The base of a welding machine is a frame of steel tubes with a 2.7 mm sheet deck on top. The deck needs support between the tubes.

- The two side tubes stand 643.6 mm apart, face to face, and are 127 mm high. The support is welded between them, its top level with theirs.
- Supports sit at 156 mm pitch. An operator of 150 kg may stand with all his weight at the middle of one.
- One of them also holds down a cable channel with three M5 x 16 screws, at mid-span and 290 mm to each side. The screws pass through 7.2 mm of sheet first. All supports are to be interchangeable.
- Indoors, painted with the frame.
- 180 a year.

This is a short beam with a point load, so I stand a flat bar on edge: 12 x 40 mm S235, sawn to 643.6 mm. Sawing and three tapped holes are all it needs, and the ends meet the tubes square for welding.

The weakest place is mid-span, where the bending peaks and a screw hole enters the top edge. Taken as simply supported, 1,472 N x 643.6 / 4 gives 237 Nm. With the hole taken out the section modulus is about 2,200 mm³, so the stress is 107 MPa, under half the yield of S235.

The M5 threads are 12 mm deep. A 16 mm screw reaches 8.8 mm into the bar after the sheets, so it cannot bottom. The 12 mm width leaves 3.5 mm of steel on each side of the thread. All three bars carry the holes, so none can be fitted in the wrong place.

The model, in CadQuery:

```python
"""Deck bearer."""

import cadquery as cq

PITCH = {4: 0.7, 5: 0.8, 6: 1, 8: 1.25, 10: 1.5, 12: 1.75, 16: 2, 20: 2.5}
BASE_HALF = 398
TUBE_W = 76.2
CHANNEL_X = 205
CHANNEL_SCREWS = [(CHANNEL_X, y) for y in (-290, 0, 290)]
BEARER_W = 12
BEARER_H = 40
BEARER_THREAD = 12


def drill(part, spots, d, depth):
    """Holes into the part, down from its top face."""
    top = part.faces(">Z").workplane(origin=(0, 0, 0))
    return top.pushPoints(spots).hole(d, depth)


def tap(part, spots, d, depth):
    """Blind threads, drilled three pitches deeper."""
    part = drill(part, spots, d, depth)
    return drill(part, spots, round(d - PITCH[d] + 0.01, 1), depth + 3 * PITCH[d])


bearer = (
    cq.Workplane("XY")
    .box(BEARER_W, 2 * (BASE_HALF - TUBE_W), BEARER_H)
    .translate((0, 0, -BEARER_H / 2))
)
bearer = tap(bearer, [(0, y) for _, y in CHANNEL_SCREWS], 5, BEARER_THREAD)

result = bearer
```
